The equipment tray of an indoor aircraft hangs from the wing's spar on four carbon struts. They meet in pairs, one pair on each side of the centreline. Design the fitting where one pair meets the spar; we use six a year, and port and starboard should share it.

The datum is the point on the spar's axis where both struts' centre lines meet. The spar is a 3 mm carbon tube that runs across the aircraft, unbroken, and the fitting is slid on from its end. The struts are tubes of 1.5 mm outside diameter. From the datum they run to points 18.5 mm inboard and 65.3 mm down, one 40 mm ahead and the other 40 mm behind, measured along and square to the tray. That puts 61° between them.

With a full load in a 3 g pull-up, each strut pulls with 1.7 N. The struts are pushed up into place after the fitting is on the spar.

Three tubes in three directions make this a natural piece for powder printing. PA12 is ample for 1.7 N a strut.

A sleeve 7 mm long, with a 3.3 mm bore and 0.8 mm wall, slides on the spar; its countersunk ends help it on. Two sockets grow from it along the struts' lines and end 10 mm from the datum. They are drilled to 1.6 mm, a close fit for glue.

The struts cannot run on to the point where their lines cross, as they would collide with each other and with the spar. The drilled floors therefore stop 4 mm from it. There the two holes are still 2.7 mm apart, and each strut is glued over 5.5 mm: 1.7 N on 26 mm² is under 0.1 MPa.

Both struts lean inboard alike, so the fitting is symmetrical fore and aft and serves the other side when turned round.

The part in CadQuery (millimetres):

```python
"""Tray eye. The origin is the datum on the spar's axis; x points inboard along the spar, and y down, square to the tray."""

from math import cos, radians, sin
import cadquery as cq

GLUE, PRINT_PLAY = 0.1, 0.3  # play of the sockets, which are drilled; of the sleeve's bore, which stays as printed
STRUT_D = 1.5
EYE_WALL, EYE_L, EYE_SHIFT = 0.8, 7, 1  # the eyes at the struts' ends; the sleeve is shifted toward its sockets
EYE_FLOOR, EYE_REACH, EYE_SPARE = 4.5, 10, 0.5  # the strut's end and the socket's mouth, from the middle of the tube; room for the drill's point
SPAR_Y = 268
SPAR_Z = 187
SPAR_D = 3
TRAY_Y = 173
TRAY_Z = 130
TRAY_SLOPE = 4.5
TRAY_EYE_X = 30
YOKE_REACH = 40
YOKE_X = 11.5
YOKE_END = 1
SIDES = (1, -1)  # the two struts, one ahead of the spar and one behind


def slant(angle):
    """Aft and up, pitched so that aft rises by the angle."""
    a = radians(angle)
    return cq.Vector(0, cos(a), sin(a)), cq.Vector(0, -sin(a), cos(a))


TRAY_AFT, TRAY_UP = slant(-TRAY_SLOPE)


def on_tray(station, x=0, up=0):
    """A point measured from the middle of the tray's front lower edge."""
    return cq.Vector(x, TRAY_Y, TRAY_Z) + TRAY_AFT * station + TRAY_UP * up


SPAR_UP = (cq.Vector(0, SPAR_Y, SPAR_Z) - on_tray(0)).dot(TRAY_UP)
TRAY_STRUT = cq.Vector(YOKE_REACH, TRAY_EYE_X - YOKE_X, SPAR_UP + YOKE_END)  # from a strut's lower end, in a yoke under the tray, to the spar: along the tray, outboard, and up square to the tray
TRAY_EYE = [cq.Vector(TRAY_STRUT.y, TRAY_STRUT.z, s * TRAY_STRUT.x).normalized() for s in SIDES]
d = SPAR_D
ways = TRAY_EYE

bore, socket = (d + PRINT_PLAY) / 2, (STRUT_D + GLUE) / 2
eye = (
    cq.Workplane("YZ")
    .workplane(offset=EYE_SHIFT)
    .circle(bore + EYE_WALL)
    .extrude(EYE_L / 2, both=True)
)
for way in ways:
    eye = eye.union(
        cq.Workplane(cq.Plane(origin=(0, 0, 0), normal=way))
        .circle(socket + EYE_WALL)
        .extrude(EYE_REACH)
    )
for way in ways:
    eye = eye.cut(
        cq.Workplane(cq.Plane(origin=way * (EYE_FLOOR - EYE_SPARE), normal=way))
        .circle(socket)
        .extrude(EYE_REACH - EYE_FLOOR + EYE_SPARE)
    )
for end in (">X", "<X"):
    eye = (
        eye.faces(end)
        .workplane(origin=(0, 0, 0))
        .cskHole(2 * bore, 2 * (bore + 0.3), 90, depth=EYE_L)
    )

result = eye
```
